Under the vehicle's nose hangs a sensor pod of 2 mm aluminium sheet, and it still lacks its underside. Tall grass and clods brush along there, and rain that gets into the pod must leave again. The sensors inside are sealed.

Sizes in mm: x from the centreline, y forwards from the front bulkhead, z from the ground. The pod's face ends below in a straight edge at z 234, y 163, from x −166 to 166. From each end a cut corner leads to x ±189, y 132. The side cheeks' lower edges then run straight back to the bulkhead, also at z 234. The bulkhead's own edge slopes in from (±189, z 234) to (±171, z 216), runs level to ±126, and drops there to the keel's floor.

It carries only its own weight and the brushing. The pod, underside included, is taken off the bulkhead as one piece. 60 a year.

Grass should slide under the pod and not catch on an edge, so the underside is a shallow tray with sloping borders. Its level floor lies at z 216, as the bulkhead's edge does. From there five borders rise 18 mm to the edges of face and cheeks: one in front, two at the cut corners and two at the sides. The side borders stand at 45 degrees. In front, the floor ends at y 140 and the border climbs to the face at y 163.

It is one blank of 2 mm 5052, laser cut and folded. The four slits that this leaves between neighbouring borders are welded shut and ground flush, or grass would catch in them. It is then welded to face and cheeks and powder coated with them. The folds stiffen a floor 342 mm wide without ribs, and at 60 a year a pressing tool would not pay.

The rear edge stops 0.6 mm short of the bulkhead, so the pod seats on its own flanges. A 6 mm hole in the floor, on the centreline at y 60, drains it.

The part in CadQuery (millimetres):

```python
"""Pod chin, drawn in its place on the vehicle: forwards is -y, the front bulkhead's face is at y = -540, and z = 0 is the ground.
The corners are those of the sheet's inside."""

import math
import cadquery as cq
from cadquery import Vector

Z = Vector(0, 0, 1)
SKIN, SEAM = 2, 0.1  # sheet, and how far a cut edge stands back from a weld seam
SHELL_FRONT = -540
POD_FACE_LOW = Vector(166, -703, 234)
POD_CHAMFER = Vector(43, 58, 0)  # the cut corner, seen from above
POD_LOW_X, POD_FLOOR, POD_CHIN_Y = 189, 216, -680


def other(p):
    """The same corner on the other side of the vehicle."""
    return Vector(-p.x, p.y, p.z)


def handed(facets, side):
    """Facets of the left side, for the side asked for."""
    return [[c if side > 0 else other(c) for c in facet] for facet in facets]


def whole(half):
    """A facet across the middle, from the corners of its left half."""
    return half + [other(c) for c in reversed(half)]


def sides_of(ring):
    return list(zip(ring, ring[1:] + ring[:1]))


def normal(ring):
    return sum((a.cross(b) for a, b in sides_of(ring)), Vector(0, 0, 0)).normalized()


def fold(facets, thickness, way, back=0.0):
    """A folded sheet. The metal lies on that side of the first facet to which way points. Each further facet is bent
    from the first one that shares an edge with it, at an inside radius of one thickness. Cut edges stand back by back."""
    rings, bends, setback = [], [], {}
    for k, facet in enumerate(facets):
        ring = list(facet)
        shared = [
            (j, i, edge)
            for j, done in enumerate(rings)
            for i, edge in enumerate(sides_of(done))
            if edge in sides_of(ring) or edge[::-1] in sides_of(ring)
        ]
        if shared[0][2] in sides_of(ring) if shared else normal(ring).dot(way) < 0:
            ring.reverse()
        rings.append(ring)
        if shared:
            j, i, (a, b) = shared[0]
            axis, n, m = (b - a).normalized(), normal(rings[j]), normal(ring)
            angle = math.atan2(n.cross(m).dot(axis), n.dot(m))
            radius = thickness if angle > 0 else -2 * thickness
            own = sides_of(ring).index((b, a))
            setback[j, i] = setback[k, own] = radius * math.tan(angle / 2)
            bends.append((j, i, k, own, axis, angle, radius))

    flats, parts = [], []
    for k, ring in enumerate(rings):
        inward = [normal(ring).cross((b - a).normalized()) for a, b in sides_of(ring)]
        flat = []
        for i, corner in enumerate(ring):
            (u, p), (v, q) = ((inward[e], setback.get((k, e % len(ring)), back)) for e in (i - 1, i))
            c = u.dot(v)
            flat.append(corner + (u * (p - c * q) + v * (q - c * p)) * (1 / (1 - c * c)))
        flats.append(flat)
        outline = cq.Wire.makePolygon(flat, close=True)
        parts.append(cq.Solid.extrudeLinear(outline, [], normal(ring) * thickness))

    for j, i, k, own, axis, angle, radius in bends:
        (a, b), (d, c), n = sides_of(flats[j])[i], sides_of(flats[k])[own], normal(rings[j])
        start, end = a + axis * max((c - a).dot(axis), 0), b + axis * min((d - b).dot(axis), 0)
        section = cq.Wire.makePolygon([start, end, end + n * thickness, start + n * thickness], close=True)
        centre = start - n * radius
        parts.append(
            cq.Solid.revolve(section, [], abs(math.degrees(angle)), centre, centre + axis * math.copysign(1, angle))
        )
    return cq.Workplane("XY").add(parts).combine()


POD_LOW_CORNER = POD_FACE_LOW + POD_CHAMFER * ((POD_LOW_X - POD_FACE_LOW.x) / POD_CHAMFER.x)

rise = POD_FACE_LOW.z - POD_FLOOR
front = Vector(POD_FACE_LOW.x - 10, POD_CHIN_Y, POD_FLOOR)
corner = front + POD_CHAMFER * ((POD_LOW_X - rise - front.x) / POD_CHAMFER.x)
rear = lambda p: Vector(p.x, SHELL_FRONT - 0.5, p.z)
half = [[front, corner, POD_LOW_CORNER, POD_FACE_LOW], [corner, rear(corner), rear(POD_LOW_CORNER), POD_LOW_CORNER]]

chin = fold(
    [whole([front, corner, rear(corner)]), whole([front, POD_FACE_LOW]), *half, *handed(half, -1)],
    SKIN, Z * -1, SEAM,
)
drain = cq.Workplane("XY", origin=(0, -600, POD_FLOOR)).circle(6 / 2).extrude(-4)

result = chin.cut(drain)
```
